A coloured cover hides the camera screws in the left cheek of a quadcopter's nose and must come off by hand when they need a key; 2,000 a year. It fills a pocket 1.2 mm deep, whose floor is 16 mm and whose rim 17.2 mm from the craft's centre plane. The pocket's corners, as (x, z) from the craft's centre at ground level, are (-78.8, 19.8), (-72.6, 13), (-68.5, 13), (-67, 14), (-51.2, 13.6), (-65.8, 22.2), (-42.6, 29.6), (-42.6, 36), (-54, 36) and (-72.6, 30.4), with radii of 1.05 to 2.2 mm. Two slots, 2 x 4 mm, go through to the cheek's inner face at 12.2 mm; their outer edges are at x -76.5 (z 20.3) and -44 (z 31.4). The camera's side is 10 mm from the centre plane.

It has to look good and bend a little, so it is moulded in red polycarbonate. The outline follows the pocket 0.1 mm inside its edge, and the visible face rises in cut facets to 18.5 mm, 1.3 mm proud of the cheek.

Two hooks reach through the slots and catch behind the inner face by 0.35 mm. Each is 1.05 mm thick and bends over 3.85 mm, which strains it 1.5 x 1.05 x 0.35 / 3.85² = 3.7%. That is high, but bearable for a cover that is seldom removed, provided that the hooks' roots are rounded, since polycarbonate cracks from sharp corners. So each root has a radius of 0.4 mm on both of the faces that bend. To make room for it in the slot, the hook stands 0.45 mm from the edge that it catches behind. That leaves 2 - 0.45 - 1.05 = 0.5 mm at its back, enough for the other radius and for the 0.35 mm that it bends. Their noses end 10.5 mm from the centre plane, 0.5 mm short of the camera.

For removal, the front hook is pressed back beside the lens while a blade lifts at a notch, 2.6 mm wide, in the lower edge. The cover's back lies flat on the pocket's floor, so at a plain notch the blade would find nothing to lift. The back therefore has a relief as wide as the notch, 0.6 mm deep and reaching 1 mm beyond it.

CAD program (FreeCAD, mm):

```python
"""Left insert."""

import math
import FreeCAD as App
import Part
from FreeCAD import Vector

FIT = 0.05
CHEEK_IN, CHEEK_OUT = 12.2, 17.2
INSERT_Y, INSERT_PEAK = 16, 18.5
INSERT_EDGE = [(-78.8, 19.8, 1.2), (-72.6, 13, 1.2), (-68.5, 13, 1.2), (-67, 14, 1.2), (-51.2, 13.6, 1.05), (-65.8, 22.2, 2.2), (-42.6, 29.6, 1.2),
               (-42.6, 36, 1.2), (-54, 36, 1.2), (-72.6, 30.4, 1.2)]
INSERT_CROWN = [(-70.6, 22.2), (-69.8, 21.4), (-69, 22.4), (-69.8, 23.2)]
INSERT_HOOKS = [(-76.5, 20.3, -1), (-44, 31.4, 1)]  # x of the edge that each catches behind, z, and the way its barb points
HOOK_T = 1.05
HOOK_W = 2.2
HOOK_BARB = 0.35
HOOK_NOSE = 1.7
HOOK_ROOT = 0.4  # radius; polycarbonate cracks from sharp corners
PRY_X, PRY_NOTCH = -57, (2.6, 0.8)
PRY_RELIEF = (0.6, 1)  # in the cover's back: its depth, and its reach beyond the notch
OUT = Vector(0, 1, 0)


def outline(corners, placement):
    """A closed wire through corners (u, v) or (u, v, radius)."""
    points, edges, ends = [Vector(c[0], c[1], 0) for c in corners], [], []
    arcs = []
    for k, (corner, here) in enumerate(zip(corners, points)):
        if len(corner) < 3:
            ends.append((here, here))
            arcs.append(None)
            continue
        back, on = (points[k - 1] - here).normalize(), (points[(k + 1) % len(points)] - here).normalize()
        half = math.acos(back.dot(on)) / 2
        reach = corner[2] / math.tan(half)
        middle = here + (back + on).normalize() * (corner[2] / math.sin(half) - corner[2])
        ends.append((here + back * reach, here + on * reach))
        arcs.append(Part.Arc(ends[-1][0], middle, ends[-1][1]).toShape())
    for arc, a, b in zip(arcs, ends, ends[1:] + ends[:1]):
        if arc:
            edges.append(arc)
        edges.append(Part.makeLine(a[1], b[0]))
    wire = Part.Wire(edges)
    wire.Placement = placement
    return wire


def grown(corners, by):
    """The outline moved outward by so much, inward if negative."""
    points = [Vector(c[0], c[1], 0) for c in corners]
    sense = math.copysign(1, sum(a.cross(b).z for a, b in zip(points, points[1:] + points[:1])))
    moved = []
    for k, (corner, here) in enumerate(zip(corners, points)):
        a, b = (here - points[k - 1]).normalize(), (points[(k + 1) % len(points)] - here).normalize()
        shift = Vector(a.y + b.y, -a.x - b.x, 0) * (sense * by / (1 + a.dot(b)))
        moved.append((here.x + shift.x, here.y + shift.y, *(r + by * math.copysign(1, sense * a.cross(b).z) for r in corner[2:])))
    return moved


def side(y):
    """The placement at y, with u along x and v along z."""
    return App.Placement(Vector(0, y, 0), App.Rotation(Vector(1, 0, 0), 90))


def centred_box(length, width, height, centre):
    return Part.makeBox(length, width, height, centre - Vector(length, width, height) * 0.5)


def make_right_insert():
    """A red cut jewel over the cage's screws. Two hooks snap behind the cheek; with the front one pressed back beside the lens, a blade in the notch lifts it off."""
    def facets(base, crown, peak):
        return Part.makeLoft([outline(base, side(CHEEK_OUT - 0.1)), outline(crown, side(peak))], True, True)

    cover = Part.Face(outline(grown(INSERT_EDGE, -0.1), side(INSERT_Y))).extrude(OUT * (CHEEK_OUT - INSERT_Y))
    cover = cover.fuse(facets([(-77.9, 19.9), (-72.2, 13.7), (-65.2, 22.6), (-72.2, 29.8)], INSERT_CROWN, INSERT_PEAK))
    cover = cover.fuse(facets([(-70.5, 14.8), (-54.6, 14.5), (-66, 21.8)], [(-66.6, 16.4), (-62.5, 16.2), (-65.4, 18.2)], INSERT_PEAK - 0.4))
    cover = cover.fuse(facets([(-71.4, 30), (-64.8, 23.6), (-43.4, 30.2), (-43.4, 35.3), (-53.9, 35.3)],
                              [(-65.5, 29.2), (-64, 27.6), (-45.6, 32.3), (-45.6, 33.3), (-53.5, 32.8)], INSERT_PEAK - 0.5))
    cover = cover.removeSplitter()

    pry = Vector(PRY_X, INSERT_Y, INSERT_EDGE[4][1])
    cover = cover.cut(centred_box(PRY_NOTCH[0], 6, 2 * PRY_NOTCH[1] + 0.4, pry))
    cover = cover.cut(centred_box(PRY_NOTCH[0], 2 * PRY_RELIEF[0], 2 * (PRY_NOTCH[1] + PRY_RELIEF[1]) + 0.4, pry))  # lets the blade under the cover

    play, ledge, tip = 0.1, CHEEK_IN - FIT, CHEEK_IN - HOOK_NOSE
    front, back = -HOOK_ROOT - FIT, -HOOK_ROOT - FIT - HOOK_T  # so far from the slot's edge that the rounded root clears it
    foot = HOOK_ROOT + 0.1  # the hook's foot lies inside the cover
    hook = [(back, INSERT_Y, HOOK_ROOT), (back - foot, INSERT_Y), (back - foot, INSERT_Y + 0.5), (front + foot, INSERT_Y + 0.5), (front + foot, INSERT_Y),
            (front, INSERT_Y, HOOK_ROOT), (front, ledge), (HOOK_BARB, ledge), (HOOK_BARB, ledge - 0.8), (-play, tip), (-HOOK_T - FIT, tip), (back + FIT, ledge)]
    for x, z, way in INSERT_HOOKS:
        low = App.Placement(Vector(0, 0, z - HOOK_W / 2), App.Rotation())
        profile = Part.Face(outline([(x + way * u, y, *r) for u, y, *r in hook], low))
        cover = cover.fuse(profile.extrude(Vector(0, 0, HOOK_W)))
    return cover.removeSplitter()


piece = make_right_insert()

result = piece.mirror(Vector(0, 0, 0), OUT)
Part.show(result)
```
